At the top of a gantry's post a level head plate carries the beam. It overhangs the post's 203 mm wide end face by 378 mm. A tapered bracket supports the overhang, but it is only 112 mm wide and would press on the middle of the tube's thin wall. A short hollow block between bracket and post spreads the push. Design the block's side wall.

- Two per block, welded to the post face and to the underside of the head plate; a bent cover closes their free edges.
- The bracket is 216 mm deep below the head plate and needs 315 mm of the overhang.
- Worst load per block: 7.8 kN up or down, 308 mm from the post face.
- 480 a year.

The wall has to be a little deeper than the bracket, so that the bracket's lower edge pushes against the block and not past it. I take 225 mm against 216. It stands 47 mm out, and with the 3 mm cover the bracket still has its length under the head plate.

At the post face the moment is 7.8 kN × 308 mm = 2.4 kN m. Two walls 3.04 mm thick and 225 mm deep carry it at 47 MPa even without help from the cover, so 3 mm S235 will do.

The piece is a laser-cut rectangle with no holes. Its lower outer corner has a 4 mm radius to fit inside the cover's bend.

The model, in CadQuery:

```python
"""Stub cheek: the block's side wall. x points out from the post face, y down from the underside of the head plate."""

import math
import cadquery as cq

T3 = 3.04
STUB_GUSSET = [(0, 225), (47, 225), (47, 0)]


def bend_radius(thick):
    return math.ceil(thick * 1.2)


result = (
    cq.Workplane("XY")
    .polyline([(0, 0), *STUB_GUSSET])
    .close()
    .extrude(T3)
    .edges("|Z and >X and >Y")
    .fillet(bend_radius(T3))
)
```
